Design the driving shaft of a worm gear for automatic doors. All x positions are in mm from the wheel's axis, positive toward the motor.

- Wheel: bronze, 41 right-hand teeth for 8.2 to 1, normal module 1.25, lead angle 15.25°, pressure angle 20°, 54.7 across its throat, centre distance 38.
- Floating ball bearing: bore 8, x -47 to -41. Thrust bearing: bore 15, x 50 to 59, followed by a 0.5 shim and a DIN 471 circlip, 15 × 1.
- Lip seal for a 12 mm shaft: x 62.5 to 69.5, fitted from the motor's end.
- Coupling hub: bore 10 with a flat 4 from the axis, x 72.5 to 82.5.
- The tunnel narrows from 29.5 across at x 50 to 26.5 at x -36.5. The shaft enters from the motor's end.
- 1.12 N m at 1,600 rpm; 2.8 N m and 640 N of thrust at peak, both ways.
- Greased; 20,000 a year.

The ratio asks for five starts, and the lead angle then sets a pitch diameter of 6.25 / sin 15.25° = 23.76 mm. The outside is 26.26 mm, which still enters the tunnel. The wheel's teeth reach into the worm over about 23 mm; the thread is 26 mm long halfway up its 45° ends.

Sliding on bronze wants a hard, smooth flank. 16MnCr5 is turned, the starts are cut on the same lathe, and after case-hardening the flanks are polished.

Peak thrust goes one way into the shoulder from 18 to 15 mm: 640 N on 78 mm², 8 MPa. The other way it goes through the circlip's groove, with 40 MPa on its wall.

From there the diameters only fall: 15 for the bearing, 12 for the seal's ground track, 10 with a flat for the coupling. Bearing, seal and hub therefore slide on in turn. A 20° cone before the track opens the seal's lip without cutting it.

The model, in CadQuery:

```python
"""Worm shaft. Along Z, positive toward the motor. The wheel's axis, the brief's x = 0, lies at z = -119; names that end in _X are places along z"""

import math
import cadquery as cq

LEAD_IN = 0.5
PILOT_PLAY = 0.04  # comes off the coupling's seat and off its flat
B6002 = (15, 32, 9, 20.4)
B698 = (8, 19, 6, 11.5)
JOURNAL_FIT = 0.008  # k5 in the inner rings; the outer rings slide into seats of H7
WORM_SEAL = (12, 22, 7)
SEAL_CONE = 20
MODULE = 1.25
STARTS = 5
LEAD_ANGLE = 15.25
PRESSURE_ANGLE = 20
WORM_PITCH_D = MODULE * STARTS / math.sin(math.radians(LEAD_ANGLE))
WORM_LEAD = math.pi * WORM_PITCH_D * math.tan(math.radians(LEAD_ANGLE))
FLANK_SLOPE = math.tan(math.radians(PRESSURE_ANGLE)) / math.cos(math.radians(LEAD_ANGLE))  # in the worm's axial section
WORM_D, WORM_ROOT_D, WORM_L = WORM_PITCH_D + 2 * MODULE, WORM_PITCH_D - 2.5 * MODULE, 26
WHEEL_X = -119
WORM_BEARING_X = -69
NOSE_BEARING_X = -166
HUB_D = 26
HUB_L = 10
HUB_BORE = 10
HUB_FLAT = 4
WORM_HUB_X = -46.5
WORM_BODY_D, NOSE_SHOULDER_D, CLIP_LAND = 18, 10.5, 1.3
CLIP_15 = (14.3, 1, 1.1)
WORM_SHIM = (15.05, 21, 0.5)
WORM_CLIP_X = WORM_BEARING_X + B6002[2] + WORM_SHIM[2]
WORM_TRACK_X = WORM_CLIP_X + CLIP_15[1] + CLIP_LAND
SMALL_CENTRE_D = 2.5


def lean(height, degrees):
    return abs(height) * math.tan(math.radians(degrees))


def half_section(*corners):
    """Half a section (radius, z), to be revolved about Z."""
    return cq.Workplane("XZ").polyline(corners).close()


def ring(bore, outside, length):
    return cq.Workplane("XY").circle(outside / 2).circle(bore / 2).extrude(length)


def between_centres(profile, d=SMALL_CENTRE_D):
    """A shaft's half section with a centre hole in each end."""
    start, end, r = profile[0][1], profile[-1][1], d / 2
    return half_section((0, start + lean(r, 60)), (r, start), *profile, (r, end), (0, end - lean(r, 60)))


def cone_length(large, small):
    """Of the cone that leads a seal's lip from one diameter up to another."""
    return lean((large - small) / 2, 90 - SEAL_CONE)


def worm_shaft_profile():
    """Corners (radius, z) from the nose to the coupling."""
    nose, journal, track, drive = (B698[0] + JOURNAL_FIT) / 2, (B6002[0] + JOURNAL_FIT) / 2, WORM_SEAL[0] / 2, (HUB_BORE - PILOT_PLAY) / 2
    start, shoulder, end, body, rise = NOSE_BEARING_X - 1, NOSE_BEARING_X + B698[2], WORM_HUB_X + HUB_L - 0.5, WORM_BODY_D / 2, (WORM_D - WORM_BODY_D) / 4
    left, right = WHEEL_X - WORM_L / 2, WHEEL_X + WORM_L / 2
    return [
        (nose - LEAD_IN, start), (nose, start + LEAD_IN), (nose, shoulder), (NOSE_SHOULDER_D / 2, shoulder), (NOSE_SHOULDER_D / 2, shoulder + 4), (body, shoulder + 10),
        (body, left - rise), (WORM_D / 2, left + rise), (WORM_D / 2, right - rise), (body, right + rise), (body, WORM_BEARING_X),
        (journal, WORM_BEARING_X), (journal, WORM_TRACK_X - 0.3), (journal - 0.3, WORM_TRACK_X), (track, WORM_TRACK_X),
        (track, WORM_HUB_X - cone_length(2 * track, 2 * drive)), (drive, WORM_HUB_X), (drive, end - LEAD_IN), (drive - LEAD_IN, end)]


def worm_gap(radius):
    """Width along the axis of the worm's groove at a radius."""
    return WORM_LEAD / STARTS / 2 + (2 * radius - WORM_PITCH_D) * FLANK_SLOPE


profile, root, top = worm_shaft_profile(), WORM_ROOT_D / 2, WORM_D / 2 + 0.3
helix = cq.Workplane(obj=cq.Wire.makeHelix(WORM_LEAD, WORM_LEAD, WORM_PITCH_D / 2))
groove = (
    cq.Workplane("XZ")
    .polyline([(root, -worm_gap(root) / 2), (top, -worm_gap(top) / 2), (top, worm_gap(top) / 2), (root, worm_gap(root) / 2)])
    .close()
    .sweep(helix, isFrenet=True)
)

shaft = between_centres(profile).revolve(360, (0, 0, 0), (0, 1, 0))
for start in range(STARTS):
    for turn in (-1.5, -0.5, 0.5):
        place = cq.Location(cq.Vector(0, 0, WHEEL_X + turn * WORM_LEAD), cq.Vector(0, 0, 1), 180 + 360 * start / STARTS)
        shaft = shaft.cut(cq.Workplane(obj=groove.val().moved(place)))
shaft = shaft.cut(ring(CLIP_15[0], WORM_D, CLIP_15[2]).translate((0, 0, WORM_CLIP_X + CLIP_15[1] - CLIP_15[2])))
shaft = shaft.cut(
    cq.Workplane("XY")
    .box(HUB_D, HUB_D, HUB_L, centered=(True, False, False))
    .translate((0, HUB_FLAT - PILOT_PLAY, WORM_HUB_X))
)

result = shaft
```
